Two flat links, one on each face, tie together the pivots of a bolt cutter's jaws. The same part must serve front and rear.

Positions are from the midpoint between the pivots:

- Pivot bolts at 25 mm to either side. At the front, a knurled neck of 14.02 mm, with crests at about 14.3 mm, is pressed in and must bite; its head is 17.5 mm across with a 0.4 mm radius beneath. At the rear, a 13.9 mm shank fits the hole but stops 0.7 mm short of the outer face, under a 24 mm washer.
- Cutting pulls the bolts apart with 49.7 kN per link.
- A loose 5.9 mm roller between the jaws travels from the midpoint 5.6 mm towards the tips and must stay covered.
- Keep within 18 mm of the pivot line, to leave the cutting edges free, and within 45 mm of the midpoint lengthwise.
- Thickness: 9 mm at most.
- Wet, gritty work; 40,000 a year.

This is a tension link, so the section through the holes settles it. A 32 × 8 mm bar with 14 mm holes leaves 18 × 8 = 144 mm², which carries 49.7 kN at 345 MPa. At the rear the shank bears on 7.3 mm of the hole, at 49,700 / (7.3 × 13.9) ≈ 490 MPa.

42CrMo4 tempered to about 30 HRC yields near 830 MPa. It covers both, and is still soft enough for a hardened knurl to bed into.

At this volume I pierce and crop bright flat bar, then drill and ream both holes in one jig. The bar gives the width and thickness without machining. The ends are arched, 82 mm over all, with 9 mm of metal beyond each hole. Half the width, 16 mm, covers the roller, whose far side reaches about 8.5 mm.

A 0.5 mm chamfer on the outer side of each hole clears the radius under the bolt head. Tumbling rounds the long edges and the ends by 0.4 mm, and the part is blackened to hold oil.

CAD program (CadQuery, mm):

```python
"""Strap."""

import math

import cadquery as cq

PIVOT_X = 25
PIVOT_D = 14
STRAP_L, STRAP_W = 82, 32
STRAP_EDGE_R = 0.4
STRAP_T = 8  # bright drawn flat bar, EN 10278 h11: 0.09 under at most
HOLE_CHAMFER = 0.5  # clears the radius under the bolt head

corner_x = math.sqrt((STRAP_L / 2) ** 2 - (STRAP_W / 2) ** 2)

result = (
    cq.Workplane("XY")
    .moveTo(-corner_x, -STRAP_W / 2)
    .lineTo(corner_x, -STRAP_W / 2)
    .threePointArc((STRAP_L / 2, 0), (corner_x, STRAP_W / 2))
    .lineTo(-corner_x, STRAP_W / 2)
    .threePointArc((-STRAP_L / 2, 0), (-corner_x, -STRAP_W / 2))
    .close()
    .extrude(STRAP_T)
    .faces("|Z")
    .edges()
    .fillet(STRAP_EDGE_R)
    .faces(">Z")
    .workplane(origin=(0, 0, STRAP_T))
    .pushPoints([(-PIVOT_X, 0), (PIVOT_X, 0)])
    .cskHole(PIVOT_D, PIVOT_D + 2 * HOLE_CHAMFER, 90)
)
```
